A small outdoor quadcopter needs a deck over its electronics, 1,200 a year; x runs from the centreline and y aft from the board stack's centre. It rests on M3-threaded supports at (±14.5, −70), (±14.5, −42), (±14.5, 48) and (±9.5, 90), takes cover tabs of 3.6 × 1.5 mm, 1.8 mm high, at (±19.25, −35) and (±19.25, 41), and holds a 15.5 × 8 mm battery plug at y 100 with M2.5 screws at x ±10.25, whose two 4.2 mm leads are tied up at y 65. A 280 g pack lies on it from y −16 to 62 and presses with 27 N in a hard landing, under 20 mm straps that start at y −9.5 and 15; a GPS lead and a camera's fingers need the middle open from y −44 to −28, and propeller tips pass 17.5 mm from the centreline at y 87.

The deck is flat with many openings, so I route it from 2 mm phenolic laminate. Taking the pack's 27 N at mid-span between supports 90 mm apart gives about 610 N mm. Across a vent, 32 mm of width remains, so the stress is 610/(32 × 2²/6) = 29 MPa, which the sheet carries.

The edge does several jobs. It is 36 mm wide where the straps pass, and widens to 44 mm before and behind them. Those shoulders keep the straps in place and give the cover slots 1.8 mm of material outside. Toward the tail it narrows to 27.6 mm, which leaves 3.7 mm to the propeller tips.

The four rear screw holes are countersunk 6.8 mm wide, so no head stands up under the pack. A 12 × 16.5 mm window passes the GPS lead and the camera's fingers. Two slots at y 65 take a cable tie, and four vents lie on the centreline.

The part in CadQuery (millimetres):

```python
"""Top plate."""

import cadquery as cq

TOP_T = 2
POST_X = 14.5
NOSE_SCREW, FRONT_POST = (POST_X, -70), (POST_X, -42)
MID_POST, REAR_POST = (POST_X, 48), (9.5, 90)
M3_CLEAR = 3.2
SINK_D = 6.8
TOP_EDGE = [(8, -70, 2), (10.5, -74, 2), (18.3, -74, 3), (18.3, -44, 4), (22, -39, 3), (22, -24, 4), (18, -13, 4), (18, 35, 2), (22, 37.5, 1.5), (22, 46, 3), (18.5, 54, 6), (13.8, 72, 12), (13.8, 107, 4)]
TOP_WINDOW = [(6, -44.5, 2), (6, -28, 2)]  # for the GPS lead and the action camera's fingers
VENT_L, VENT_W, VENT_Y = 14, 4, (-16, 3, 22, 41)  # slots along the centreline
COVER_Y = (FRONT_POST[1] + MID_POST[1]) / 2
COVER_WALL = 1.5
COVER_END_X = 20
TAB_AT = 38
TAB_W = 3.6
TAB_PLAY = 0.15
XT60_W = 15.5
XT60_H = 8
XT60_Y = 100
XT60_PLAY = 0.35
XT60_SCREW = (20.5 / 2, XT60_Y)
XT60_THREAD = 2.5
BATTERY_D = 4.2
TIE_Y = 65
TIE_SLOT = (5.4, 2)
TIE_X = BATTERY_D + TIE_SLOT[1] / 2


def outline(corners):
    """A plate inside corners (x, y, radius)."""
    plate = cq.Workplane("XY").polyline([c[:2] for c in corners]).close().extrude(TOP_T)
    for x, y, r in corners:
        corner = cq.selectors.NearestToPointSelector((x, y, TOP_T / 2))
        plate = plate.edges("|Z").edges(corner).fillet(r)
    return plate


def about_y(half):
    return [*half, *((-x, y, r) for x, y, r in reversed(half))]


def pairs(*places):
    """Each place and its twin on the -x side."""
    return [(side * x, y) for x, y in places for side in (1, -1)]


TAB_SLOTS = pairs((COVER_END_X - COVER_WALL / 2, COVER_Y - TAB_AT), (COVER_END_X - COVER_WALL / 2, COVER_Y + TAB_AT))
TAB_SLOT = TAB_W + COVER_WALL + 2 * TAB_PLAY, COVER_WALL + 2 * TAB_PLAY

xt60 = (
    cq.Workplane("XY", origin=(0, XT60_Y, 0))
    .rect(XT60_W + 2 * XT60_PLAY, XT60_H + 2 * XT60_PLAY)
    .extrude(TOP_T)
    .edges("|Z")
    .fillet(1.5)
)

result = (
    outline(about_y(TOP_EDGE))
    .cut(outline(about_y(TOP_WINDOW)))
    .cut(xt60)
    .faces(">Z")
    .workplane(origin=(0, 0, TOP_T))
    .pushPoints(TAB_SLOTS)
    .slot2D(*TAB_SLOT, angle=90)
    .cutThruAll()
    .pushPoints(pairs((TIE_X, TIE_Y)))
    .slot2D(*TIE_SLOT, angle=90)
    .cutThruAll()
    .pushPoints([(0, y) for y in VENT_Y])
    .slot2D(VENT_L, VENT_W, angle=90)
    .cutThruAll()
    .pushPoints(pairs(NOSE_SCREW, FRONT_POST))
    .hole(M3_CLEAR)
    .pushPoints(pairs(XT60_SCREW))
    .hole(XT60_THREAD + 0.2)
    .pushPoints(pairs(MID_POST, REAR_POST))
    .cskHole(M3_CLEAR, SINK_D, 90)
)
```
